A battery-driven curtain opener hangs under a rod. This is the rear half of its centre body, closed over drive and battery. In mm: x from the middle, y rearward from the split, z up from the underside.

- Front half: outline ±21 wide and 111 high; guide ribs enter 3 deep, 1.5 inside the skin. Boss faces at y −14, x ±13.8, z 14 and 84.5, for 2 × 10 screws from behind.
- Wheel: 30 across, axis along y at z 99, rear end y 22, top exposed.
- Motor on that axis: 20 wide, 15 high, ends at y 26.6; 10 mm tail to 28.6.
- Motor cradle: face y 24.4, same screws at x ±6.2, z 82. Its two forks, 7.35 across at y 22.4 to 24.4, lie round the axes of the upper case screws and guide what passes there.
- Rear cell: 18.7 across, centre y 12.8, z 8.5 to 77.5.
- Side covers: boxes reach x ±16.25, y 10.05, z 21.75 to 76.25, and push up with 60 N. Latch barbs, 8 high at z 56, catch an edge at y 17.4, sloped 25°.
- 100,000 a year.

The shell must close over everything in one straight move, so it is moulded in ABS and drawn rearward, with 1.4 mm walls.

The motor sets the shape. Its upper edge ends at z 106.5, y 26.6, where a softly rounded top corner would cut into it. The rear top corner is therefore nearly square. Two small ribs stop the motor 0.2 mm behind its end.

The bosses lie far forward, so four tubes reach to y −14. Their 4.3 mm wells let 10 mm screws do the job, through a 2 mm floor. Two shorter tubes meet the cradle.

Walls of 1 mm shut the side boxes off from the battery. They stand 0.3 mm back from the windows' edges, so the 60 N lands on the 1.4 mm side walls, which share it with the front half. Two saddle ribs, at z 24 and 60, seat the rear cell, with 0.3 mm of play at each side. The latch windows carry the 25° edge.

The model, in CadQuery:

```python
"""Rear shell."""

import math
import cadquery as cq

SIDES = (1, -1)
DRAFT = 0.6
BODY_W, BODY_D, BODY_H = 66, 61, 114
SKIN_H = 111
MID = SKIN_H / 2
SEAM = 21  # from the middle to each side cover
WALL, RIB, PARTITION = 1.4, 1.2, 1
PLAN_FULLNESS, FACE_FULLNESS = (3.1, 3.1), (3.6, 3.2)  # 2 is an ellipse, 12 nearly square
SIDE_FULLNESS, TAIL_FULLNESS = (3.2, 5), (20, 20)  # the rear top corner is square over the motor's tail
SKIN_DRAFT = 0.9
BODY_ROWS = (-22.5, -15, -7.5, 0, 7.5, 15, 22.5)
CLEAR_D = 2.3
WELL_D = 4.3
CASE_SCREWS = [(s * 13.8, z) for z in (14, 84.5) for s in SIDES]
CASE_JOINT_Y = -14
CASE_FLOOR = 2
TUBE_D = WELL_D + 2 * PARTITION
SOCKET_Z0, SOCKET_Z1, SOCKET_Y, SOCKET_X = 21.5, 76.5, 10.2, 16
CATCH_Y, CATCH_H, CATCH_LEAD, RAMP = 17.4, 8.6, 1, 25  # the window's edge and the barb slope alike
WHEEL_D, WHEEL_Y0, WHEEL_Y1 = 30, -18, 22
WHEEL_Z = BODY_H - WHEEL_D / 2
WHEEL_GAP, OPENING_W = 0.6, 22.6
WEB = 1.5
GEARBOX_D = 20
GEARBOX_L = 17.7
GEARBOX_Y = WHEEL_Y0 + WEB + 0.4
MOTOR_L = 25
TAIL_D = 10
MOTOR_Y = GEARBOX_Y + GEARBOX_L
FOOT_Y1 = 24.4
CRADLE_SCREWS = [(s * 6.2, -17) for s in SIDES]
CELL_D, CELL_Y, PACK_Z0, PACK_Z1 = 18.7, (-5.8, 12.8), 8.5, 77.5
PACK_RIBS, PACK_PLAY, LEDGE_W = (24, 60), 0.3, 9
LATCH_Z = 56


def tan(degrees):
    return math.tan(math.radians(degrees))


def across(y):
    """The workplane at y that faces the rear, with z up."""
    return cq.Workplane(cq.Plane(origin=(0, y, 0), xDir=(-1, 0, 0), normal=(0, 1, 0)))


def rounds(y, places, d, length, taper=0):
    """Bosses, pegs or holes that start at y; they narrow by taper."""
    return across(y).pushPoints(places).circle(d / 2).extrude(length, taper=taper)


def ribs(y, limits, length, taper):
    """Ribs or pockets (u0, u1, v0, v1) that start at y; they narrow by taper."""
    bodies = cq.Workplane()
    loss = 2 * length * tan(taper)
    for u0, u1, v0, v1 in limits:
        w, h = abs(u1 - u0), abs(v1 - v0)
        bodies = bodies.union(
            across(y)
            .center((u0 + u1) / 2, (v0 + v1) / 2)
            .rect(w, h)
            .workplane(offset=length)
            .rect(w - loss, h - loss)
            .loft()
        )
    return bodies


def girth(x, inset=0):
    """Half depth and half height of the skin at x."""
    share = abs(x) / (BODY_W / 2 - inset)
    return [(size - inset) * (1 - share**p) ** (1 / q) for size, (p, q) in ((BODY_D / 2, PLAN_FULLNESS), (MID, FACE_FULLNESS))]


def quarter(fullness, steps=32):
    """Evenly spaced points on a quarter of the side outline, as shares of half depth and half height."""
    turns = [math.pi / 2 * k / 400 for k in range(400)]
    fine = [(math.sin(t) ** (2 / fullness[0]), math.cos(t) ** (2 / fullness[1])) for t in turns] + [(1, 0)]
    run = [0]
    for a, b in zip(fine, fine[1:]):
        run.append(run[-1] + math.hypot((b[0] - a[0]) * BODY_D, (b[1] - a[1]) * SKIN_H))
    points = []
    for k in range(steps):
        s = run[-1] * k / steps
        i = sum(r <= s for r in run) - 1
        part = (s - run[i]) / (run[i + 1] - run[i])
        (u0, v0), (u1, v1) = fine[i], fine[i + 1]
        points.append((u0 + (u1 - u0) * part, v0 + (v1 - v0) * part))
    return points + fine[-1:]


LOWER, UPPER = quarter(SIDE_FULLNESS), quarter(TAIL_FULLNESS)


def flank(x, inset):
    """The points of the skin's rear outline at x, from the bottom to the top."""
    depth, height = girth(x, inset)
    shares = [(u, -v) for u, v in LOWER] + UPPER[-2::-1]
    return [cq.Vector(x, depth * u, MID + (height - tan(SKIN_DRAFT) * depth * u) * v) for u, v in shares]


def half_skin(inset=0, past=0):
    """The rear half of the centre body as a solid, reaching past the parting."""
    sections = []
    for x in BODY_ROWS:
        points = flank(x, inset)
        edge = cq.Edge.makeSpline(points, parameters=list(range(len(points))))
        low, high, over = points[0], points[-1], cq.Vector(0, -past, 0)
        corners = [high, high + over, low + over, low] if past else [high, low]
        lines = [cq.Edge.makeLine(a, b) for a, b in zip(corners, corners[1:])]
        sections.append(cq.Wire.assembleEdges([edge, *lines]))
    side = SEAM - inset + 10 * tan(DRAFT)
    return cq.Workplane(obj=cq.Solid.makeLoft(sections)).intersect(
        ribs(-10, [(-side, side, -10, SKIN_H + 10)], BODY_D, DRAFT)
    )


def shell_openings():
    """What is cut from the shell's rim: the wheel's opening, and the windows for the covers' boxes and latches."""
    start, lead = -3, 3 * tan(DRAFT)
    depth = 3 + WHEEL_Y1 + WHEEL_GAP
    mouth = SEAM - CATCH_Y * tan(DRAFT)
    corners = [
        (mouth - CATCH_LEAD - 0.5, CATCH_Y - 0.5 * tan(RAMP)),
        (mouth + 0.5, CATCH_Y - 0.5 * tan(RAMP)),
        (mouth + 0.5, CATCH_Y + (CATCH_LEAD + 0.5) * tan(RAMP)),
    ]
    cuts = (
        rounds(start, [(0, WHEEL_Z)], WHEEL_D + 2 * WHEEL_GAP, depth, DRAFT)
        .union(ribs(start, [(-OPENING_W / 2, OPENING_W / 2, WHEEL_Z, BODY_H + 2)], depth, DRAFT))
        .union(ribs(start, [(s * (SEAM - 3), s * (SEAM + 2), SOCKET_Z0 - lead, SOCKET_Z1 + lead) for s in SIDES], 3 + SOCKET_Y, DRAFT))
        .union(ribs(start, [(s * (SEAM - 2.8), s * (SEAM + 1.8), LATCH_Z - CATCH_H / 2 - 0.2, LATCH_Z + CATCH_H / 2 + 0.2) for s in SIDES], 3 + CATCH_Y, DRAFT))
    )
    for s in SIDES:
        cuts = cuts.union(
            cq.Workplane("XY", origin=(0, 0, LATCH_Z))
            .polyline([(s * x, y) for x, y in corners])
            .close()
            .extrude(CATCH_H / 2 - 0.05, both=True)
        )
    return cuts


def socket_walls():
    """The walls that shut the two sockets off from the inside."""
    x0, x1, z0, z1 = SOCKET_X - PARTITION, SEAM - 0.5, SOCKET_Z0 - 0.3, SOCKET_Z1 + 0.3
    walls = ribs(0, [(s * x0, s * x1, z0 - PARTITION, z1 + PARTITION) for s in SIDES], BODY_D / 2, -DRAFT)
    return walls.cut(ribs(0, [(s * SOCKET_X, s * (x1 + 1), z0, z1) for s in SIDES], BODY_D / 2, DRAFT))


def tie_ribs(y):
    """Ribs from the case screws' tubes to the side walls."""
    return ribs(y, [(x, math.copysign(SEAM, x), z - RIB / 2, z + RIB / 2) for x, z in CASE_SCREWS], BODY_D / 2, -DRAFT)


screws = [(x, WHEEL_Z + z) for x, z in CRADLE_SCREWS]


def screw_wells():
    """The wells in the rear shell down which the screws go, to the front shell and to the cradle."""
    return rounds(CASE_JOINT_Y + CASE_FLOOR, CASE_SCREWS, WELL_D, BODY_D, -DRAFT).union(
        rounds(FOOT_Y1 + CASE_FLOOR, screws, WELL_D, 10, -DRAFT)
    )


bed, middle = CELL_D / 2 + PACK_PLAY, CELL_Y[1] - PACK_PLAY
pack = (
    cq.Workplane("XY")
    .moveTo(-bed - 2.5, 4)
    .lineTo(bed + 2.5, 4)
    .lineTo(bed, middle)
    .threePointArc((0, middle + bed), (-bed, middle))
    .close()
    .extrude(PACK_Z1)
)
fittings = (
    ribs(5, [(-SOCKET_X + 0.5, SOCKET_X - 0.5, z - PARTITION / 2, z + PARTITION / 2) for z in PACK_RIBS], BODY_D / 2, -DRAFT)
    .cut(pack)
    .union(socket_walls())
    .union(ribs(1, [(-LEDGE_W / 2, LEDGE_W / 2, PACK_Z0 - 0.22 - RIB, PACK_Z0 - 0.22), (-RIB / 2, RIB / 2, 0, PACK_Z0 - 0.6)], 28, -DRAFT))
    .union(rounds(CASE_JOINT_Y, CASE_SCREWS, TUBE_D, BODY_D, -DRAFT))
    .union(tie_ribs(19))
    .union(rounds(FOOT_Y1, screws, TUBE_D, 7, -DRAFT))
    .union(ribs(MOTOR_Y + MOTOR_L + 0.2, [(s * (TAIL_D / 2 + 1), s * GEARBOX_D / 2, WHEEL_Z + 1, WHEEL_Z + 1 + PARTITION) for s in SIDES], 4, -DRAFT))  # stops behind the motor
)
room = half_skin(WALL, 3).cut(fittings)
shell = (
    half_skin()
    .cut(room)
    .union(rounds(CASE_JOINT_Y, CASE_SCREWS, TUBE_D, -CASE_JOINT_Y, -DRAFT))
    .cut(shell_openings())
    .cut(screw_wells())
    .cut(rounds(CASE_JOINT_Y, CASE_SCREWS, CLEAR_D, CASE_FLOOR))
    .cut(rounds(FOOT_Y1, screws, CLEAR_D, CASE_FLOOR))
)

result = shell
```
